A user sets speed by turning this knob with two fingers on the front panel of a laboratory instrument.
- It fits an encoder shaft of 6 mm with a flat at 4.5 mm. Measured from the panel's face, the flat runs from 0.9 to 7.4 mm, where the shaft ends.
- The shaft turns endlessly against a detent of 15 N·mm and also pushes in by 0.5 mm.
- Keys 11 mm across sit 20 mm to either side of the shaft; a display window begins 14 mm above it.
- It must stay on without a screw or glue and pull off for service.
- Wiped with ethanol, sometimes with gloved hands.
- 2,000 a year.

At 15 N·mm a knob 15 mm across needs only 2 N at the rim, and it leaves 7 mm to the keys and 6.5 mm to the display window. Eighteen shallow flutes, 0.4 mm deep, give gloved fingers a hold.

It is moulded in ABS. The D-shaped bore carries the torque on the shaft's flat. Three small ribs reach 0.1 mm into the shaft's outline and crush when the knob is pushed on, so it holds without a screw. Only the ribs grip: the bore is 6.05 mm across, and 4.55 mm at the flat, which clears the shaft by 0.025 mm all round. A bore 0.06 mm less than the shaft would stretch the whole hub by 1%, to about 20 MPa. Ethanol can craze ABS held at that stress, and the knob would be hard to pull off. Ribs that reach 0.2 mm would also strain the hub, as the gap has no room for so much crushed plastic. At 0.1 mm each rib flattens to a strip of 0.2 by 4 mm, which presses with 36 N at ABS's yield stress of about 45 MPa. Together the three stretch the hub to about 2 MPa on average, and at a friction of 0.3 the knob pulls off with about 32 N.

A solid knob would sink at the top, so a ring-shaped recess separates the hub from the rim and leaves walls of 1.1 to 1.6 mm, except beside the shaft's flat, under a 2 mm top. The underside stands 0.9 mm off the panel, which leaves room for the 0.5 mm push.

The model, in CadQuery:

```python
"""Dial. The shaft's axis is z, and the panel's face lies at z = 0.6."""

from math import cos, radians, sin
import cadquery as cq


def polar(r, angle):
    return r * cos(radians(angle)), r * sin(radians(angle))


def fluted(workplane, r, depth, count, share=0.5):
    """A grip: a circle with round flutes that take a share of its rim."""
    step = 360 / count
    land = step * (1 - share)
    outline = workplane.moveTo(*polar(r, -land / 2))
    for a in ((k + (1 - share) / 2) * step for k in range(count)):
        outline = outline.threePointArc(polar(r, a - land / 2), polar(r, a))
        outline = outline.threePointArc(
            polar(r - depth, a + step * share / 2), polar(r, a + step * share)
        )
    return outline.close()


base = cq.Workplane("XY", origin=(0, 0, 1.5))

body = fluted(base, 7.5, 0.4, 18).extrude(8.5, taper=1)

groove = (
    cq.Workplane("XZ")
    .polyline([(4.2, 1.5), (6, 1.5), (5.8, 8), (4.4, 8)])
    .close()
    .revolve(360, (0, 0, 0), (0, 1, 0))
)

# The bore clears a 6 mm shaft with a flat at 4.5 by 0.025 all round
bore_r, flat = 3.025, 1.525
corner = (bore_r**2 - flat**2) ** 0.5
bore = (
    base.moveTo(corner, flat)
    .lineTo(-corner, flat)
    .threePointArc((0, -bore_r), (corner, flat))
    .close()
    .extrude(6.5)
)

body = body.cut(groove).cut(bore)

for angle, r in ((90, 1.5), (210, 3), (330, 3)):  # ribs that crush on the shaft
    rib = (
        cq.Workplane("XY", origin=(0, 0, 4))
        .polyline([(r + 0.1, 0.2), (r - 0.1, 0), (r + 0.1, -0.2)])  # rooted in the wall
        .close()
        .extrude(4)
        .rotate((0, 0, 0), (0, 0, 1), angle)
    )
    body = body.union(rib)

result = body
```
